- What it does: forms the passage by which samples enter an X-ray vacuum chamber, from the chamber's cover up through the deck.
- Datum: the cover's top face and the port's axis, z up.
- Cover: an O-ring groove of 72 mm mean diameter, 4.2 mm wide; four M4 threads on a 52 mm radius, at 45°, 135°, 225° and 315°; an opening of 61.5 mm.
- Sample cups of 57 mm diameter pass up and down on a lift.
- Above, a lid's plate of 87 mm diameter comes down at z 52. It carries an O-ring of 78.5 mm mean diameter and a spigot of 56 mm that enters 6 mm.
- The narrowest hole in the deck is 94 mm, at z 49 to 50.
- Loads: vacuum pulls the lid's plate down with about 480 N. Scattered X-rays of up to 60 kV must not come out sideways.
- Spilt powder and wiping, daily. 300 a year.

The neck has to seal at both ends, guide a cup and stop radiation. All of it is round, so I turn it from 304 bar. Stainless stands the powder and wiping without a coat that could chip on a sealing face.

The bore is 58.5 mm, which leaves 0.75 mm round a cup. Chamfers of 1.5 mm at both ends lead cup and spigot in. The outside is 93 mm, 0.5 mm short of the deck's hole all round. Between its chamfers the top face runs from 61.5 to 91 mm in diameter, so the lid's O-ring lies wholly on it. The wall that results is 17 mm of steel, far more than 480 N needs, and it serves as the shield.

At the foot a flange of 116 mm and 8 mm thickness takes the four M4 screws. They stand outside the O-ring, so no screw hole can leak, and their 7 mm heads clear the tube by 2 mm.

CAD program (CadQuery, mm):

```python
"""Neck."""

import cadquery as cq

CLEAR = {2.5: 2.9, 3: 3.4, 4: 4.5, 5: 5.5, 6: 6.6, 8: 9}  # ISO 273 clearance holes

DECK = 950
NECK_D, NECK_BORE, NECK_TOP, NECK_FLANGE, NECK_BOLTS = 93, 58.5, 6, 8, 52
TURRET_Z = 828
BASE_THICK = 19.05
DOME_ROOM = 57
DOME_TOP = DOME_ROOM + BASE_THICK

top = DECK + NECK_TOP - TURRET_Z - DOME_TOP

# flanged tube
neck = (
    cq.Workplane("XY")
    .circle(58)
    .extrude(NECK_FLANGE)
    .faces(">Z")
    .workplane()
    .circle(NECK_D / 2)
    .extrude(top - NECK_FLANGE)
    .faces(">Z")
    .workplane()
    .hole(NECK_BORE)
)

# chamfers: bore mouths, flange rim, top rim
neck = neck.edges(cq.selectors.RadiusNthSelector(0)).chamfer(1.5)
neck = neck.edges(cq.selectors.RadiusNthSelector(-1)).chamfer(0.5)
neck = neck.faces(">Z").edges(cq.selectors.RadiusNthSelector(-1)).chamfer(1)

# screw holes in the flange
neck = (
    neck.faces("<Z")
    .workplane(origin=(0, 0, 0))
    .polarArray(NECK_BOLTS, 45, 360, 4)
    .hole(CLEAR[4], NECK_FLANGE)
)

result = neck
```
